Piezo columns in our stage rock on a ball at each end, so until they are clamped nothing keeps them upright or square. We need a soft piece for each end of a column to do that.

The column's end plates are 7 mm square. It stands in the middle of a well 9.6 mm wide, between two parallel steel walls; the other two sides are open, and the steel is 10 mm thick in that direction. Nothing should stick out past it. In use the column lengthens by 0.03 mm and leans slightly, and the piece must not resist either. It sits beside bonded gauges and 150 V leads, at −20 to 80 °C. The fitter puts it on by hand. We need 1,600 a year and can't pay for a mould.

Silicone is soft, insulates, and keeps its spring over the whole temperature range. Cut from 1 mm sheet with a steel-rule die, the collar needs only one outline and one hole.

The hole is 6.8 mm square, so it stretches over the 7 mm end plate and stays there without glue. The outside is 9.8 mm square, 0.2 mm wider than the well. Between column and wall, 1.5 mm of rubber is squeezed into 1.3 mm on each side, which centres the column and keeps it from twisting.

On the open sides the fitted collar ends about flush with the 10 mm of steel. The outer corners have a 1 mm radius. At only 1 mm thick, the collar gives way easily when the column leans or lengthens.

The model, in OpenSCAD:

```openscad
// Column collar.

$fn = 96;

WELL_W = 9.6;
STACK_W = 7;
// soft collars, stretched over its end plates, keep it upright and square in its well
COLLAR_T = 1;
COLLAR_R = 1;
SQUEEZE = 0.2;
COLLAR_W = WELL_W + SQUEEZE;
COLLAR_HOLE = STACK_W - SQUEEZE;

module collar() {
    linear_extrude(COLLAR_T)
        difference() {
            offset(r = COLLAR_R)
                square(COLLAR_W - 2 * COLLAR_R, center = true);
            square(COLLAR_HOLE, center = true);
        }
}

collar();
```
